This piece is the floor of a small quadcopter's front half and the underside of the clamp that holds its four arms. Measured from the craft's centre with the nose toward -x, it takes M3 arm screws at (±15.7, ±21), M2 electronics screws at (±10, ±10), and M3 screws into posts at x -53.6 and -24.1, y ±12.1. Two upright camera sheets, 1.5 mm thick and centred on y ±10.85, stand on it by 4 mm long tabs at x -47.6 and -30, and must stay upright before the roof goes on. At full thrust the arms on each side bend it about the long axis with roughly 300 N mm, 12 mm off the centreline. It has to be light, cheap and electrically insulating. We need 1,000 a year.

Phenolic laminate insulates, is cheap and light, and can be routed without tooling. At 2 mm thick, the 30 mm between the arm screws sees 300 / (30 x 2² / 6) = 15 MPa, about an eighth of the sheet's strength. The outline is about 82 x 55 mm, wide only where the arms are clamped, and it stops just behind the rear arms because nothing further back needs a floor. Windows take out material between the screw positions.

Screw holes are 3.2 mm for M3 and 2.2 mm for M2. The tab slots are 3.96 mm long, so a 4 mm tab is a push fit and the camera sheet stands by itself. Across the sheet they are 1.75 mm, which accepts stock thicker than nominal. A router leaves round inside corners, so each slot corner has a 1.3 mm relief, and a 0.3 mm chamfer on the upper face leads the tabs in.

The model, in CadQuery:

```python
"""Lower plate."""

import cadquery as cq

MAIN_T = 2
CAMERA_T = 1.5
M3_CLEAR, M2_CLEAR = 3.2, 2.2
LEAD_IN = 0.3
CLAMP_X = 15.7
CLAMP_Y = 21
NOSE_X, CAGE_X, STANDOFF_Y = -53.6, -24.1, 12.1
BOARD_PITCH = 20
QUARTERS = [(1, 1), (-1, 1), (-1, -1), (1, -1)]
CLAMP_HOLES = [(sx * CLAMP_X, sy * CLAMP_Y) for sx, sy in QUARTERS]
STACK_HOLES = [(sx * BOARD_PITCH / 2, sy * BOARD_PITCH / 2) for sx, sy in QUARTERS]
NOSE_HOLES, CAGE_HOLES = ([(x, -STANDOFF_Y), (x, STANDOFF_Y)] for x in (NOSE_X, CAGE_X))
NOSE_HALF = 15.4
BAY_WINDOW = [(9, 0, 6), (13.8, 8, 1.2), (21.7, 1.7, 1.5)]  # mirrored to -x below, so that it lies ahead of the electronics screws
LOWER_NOSE = [(-61.7, 0, 45), (-58.6, NOSE_HALF, 4)]
LOWER_OUTLINE = [*LOWER_NOSE, (-30.3, NOSE_HALF, 16), (-21, 25.5, 4), (-15.3, 27.3, 3), (-4.3, 16.6, 10), (15, 28.2, 4),
                 (22, 23.5, 4), (21, 16, 4), (14.2, 12, 4), (10, 5.5, 4)]  # behind the rear arms
LOWER_KITE = [(-53.8, 0, 2), (-50.3, 4.1, 1), (-38.7, 0, 1.7)]
LOWER_SIDE_WINDOW = [(-46.3, 9.2, 0.8), (-37, 4.1, 2), (-27.3, 4.1, 1.2), (-33.8, 9.2, 2)]
CAMERA_GAP = 20.2
CAMERA_Y = (CAMERA_GAP + CAMERA_T) / 2
SLOT_PLAY = 0.25  # across the tabs, so that the slots take the thickest sheet of this size
SLOT_W, RELIEF_D, RELIEF_IN = CAMERA_T + SLOT_PLAY, 1.3, 0.55
LOWER_TABS = ((-47.6, -30), 4, -0.04)  # a push fit, which keeps the plates upright and still


def other_side(corners):
    return [(x, -y, r) for x, y, r in corners]


def both_halves(half):
    return half + other_side([c for c in reversed(half) if c[1]])


def outline(corners):
    """A sketch through corners (x, y, radius)."""
    points = [c[:2] for c in corners]
    shape = cq.Sketch().polygon(points + points[:1])
    for x, y, r in corners:
        shape = shape.reset().vertices(cq.selectors.NearestToPointSelector((x, y, 0))).fillet(r)
    return shape.reset()


def tab_places(tabs_x):
    return [(x, side * CAMERA_Y) for side in (-1, 1) for x in tabs_x]


def cut_tab_slots(body, tabs_x, length, play):
    """Slots for the camera plates' tabs, with their corners relieved."""
    places = tab_places(tabs_x)
    dx, dy = (length + play) / 2 - RELIEF_IN, SLOT_W / 2
    reliefs = [(x + sx * dx, y + sy * dy) for x, y in places for sx, sy in QUARTERS]
    return (
        body
        .pushPoints(places).rect(length + play, SLOT_W).cutThruAll()
        .pushPoints(reliefs).circle(RELIEF_D / 2).cutThruAll()
    )


def slot_mouths(tabs_x, length, play):
    """The outer edge of those slots' lead-in."""
    return (
        cq.Sketch()
        .push(tab_places(tabs_x))
        .rect(length + play + 2 * LEAD_IN, SLOT_W + 2 * LEAD_IN)
        .reset()
        .vertices()
        .fillet(2 * LEAD_IN)
        .reset()
    )


bay = [(-x, y, r) for x, y, r in BAY_WINDOW]
windows = (both_halves(LOWER_KITE), both_halves(bay), LOWER_SIDE_WINDOW, other_side(LOWER_SIDE_WINDOW))

plate = cq.Workplane("XY").placeSketch(outline(both_halves(LOWER_OUTLINE))).extrude(MAIN_T)
for window in windows:
    plate = plate.cut(cq.Workplane("XY").placeSketch(outline(window)).extrude(MAIN_T))
plate = cut_tab_slots(plate, *LOWER_TABS)
plate = (
    plate
    .pushPoints(NOSE_HOLES + CAGE_HOLES + CLAMP_HOLES).circle(M3_CLEAR / 2).cutThruAll()
    .pushPoints(STACK_HOLES).circle(M2_CLEAR / 2).cutThruAll()
)
lead_in = (
    cq.Workplane("XY", origin=(0, 0, MAIN_T))
    .placeSketch(slot_mouths(*LOWER_TABS))
    .extrude(-LEAD_IN, taper=45)
)
plate = plate.cut(lead_in)

result = plate
```
